- The rotor core of a small servo motor is a bonded stack of these, 45.5 mm long, 130 sheets; 3.9 million a year.
- Shaft: seat 16 across, keyway 3 wide and 1.2 deep.
- Magnets: flat-backed, 9.2 wide and 3.1 thick in the middle, eight round the core. They must be located sideways while their glue cures.
- A 0.2 mm band goes over the magnets. The stator's bore is 32, and the gap should be 0.4.
- Magnets stand in two rows, 65 sheets each. The second row is turned 7.5° from the first, on one straight keyway.
- Peak torque 5 N m, up to 6,000 rpm.

Working inward from the stator's bore: 16 less 0.4 of gap, 0.2 of band and 3.1 of magnet leaves 12.3 mm from the axis to each flat of an eight-sided core. Flat-backed magnets then bond over their whole width.

Small round nubs of 0.45 radius stand at the eight corners. They leave about 9.3 mm between them, so a 9.2 magnet drops in with hardly any play.

The two rows could need two sheets. Instead the key lies 3.75° off the middle of a flat: turned over, the same sheet sits 7.5° round, so one die serves both rows.

The bore has 0.04 mm of play for a bond. The key is 2.96 wide and stops 0.2 short of the keyway's floor. At 5 N m it would carry about 670 N over 130 sheets, only 5.7 MPa in shear across its neck of 2.56. The sheets are 0.35 mm M270-35A, stamped in a compound die so that bore, key and flats stay true to each other.

The keyway's edges are sharp, and the play is only 0.02 a side. Fillets of 0.2 at the key's root would reach about 0.085 mm into those edges, and the sheet wouldn't go onto the shaft. So the root has two round notches of 0.2 radius instead, each centred on the corner where key and bore meet. Between them lies the key's neck. Only the corners at the key's tip are rounded, by 0.2.

The part in CadQuery (millimetres):

```python
"""Rotor lamination."""

import math

import cadquery as cq

CORE_SEAT_D = 16
KEY_W = 3
KEY_DEPTH = 1.2
SHEET_T = 0.35
POLES, SKEW, CORE_FLAT, CORE_PLAY, NUB_R = 8, 7.5, 12.3, 0.04, 0.45
NOTCH_R = 0.2


def rotor_bore():
    """The bore with its key, which lies half the skew off a pole: turned over, a sheet serves the second row."""
    bore_r = (CORE_SEAT_D + CORE_PLAY) / 2
    key_w = KEY_W - CORE_PLAY
    key = (
        cq.Workplane("XY")
        .center(0, CORE_SEAT_D / 2 - KEY_DEPTH + 0.2)
        .rect(key_w, 2 * KEY_DEPTH, centered=(True, False))
        .extrude(SHEET_T)
        .edges("|Z").edges("<Y").fillet(0.2)
    )
    root_y = math.sqrt(bore_r**2 - (key_w / 2) ** 2)
    notches = (  # notches that clear the keyway's sharp edges
        cq.Workplane("XY")
        .pushPoints([(-key_w / 2, root_y), (key_w / 2, root_y)])
        .circle(NOTCH_R)
        .extrude(SHEET_T)
    )
    return cq.Workplane("XY").circle(bore_r).extrude(SHEET_T).cut(key).union(notches)


core_radius = CORE_FLAT / math.cos(math.pi / POLES)

sheet = (
    cq.Workplane("XY")
    .transformed(rotate=(0, 0, (360 / POLES + SKEW) / 2))
    .polygon(POLES, 2 * core_radius)
    .extrude(SHEET_T)
    .polarArray(core_radius, 0, 360, POLES)  # nubs that place the magnets
    .circle(NUB_R)
    .extrude(SHEET_T)
    .cut(rotor_bore())
)

result = sheet
```
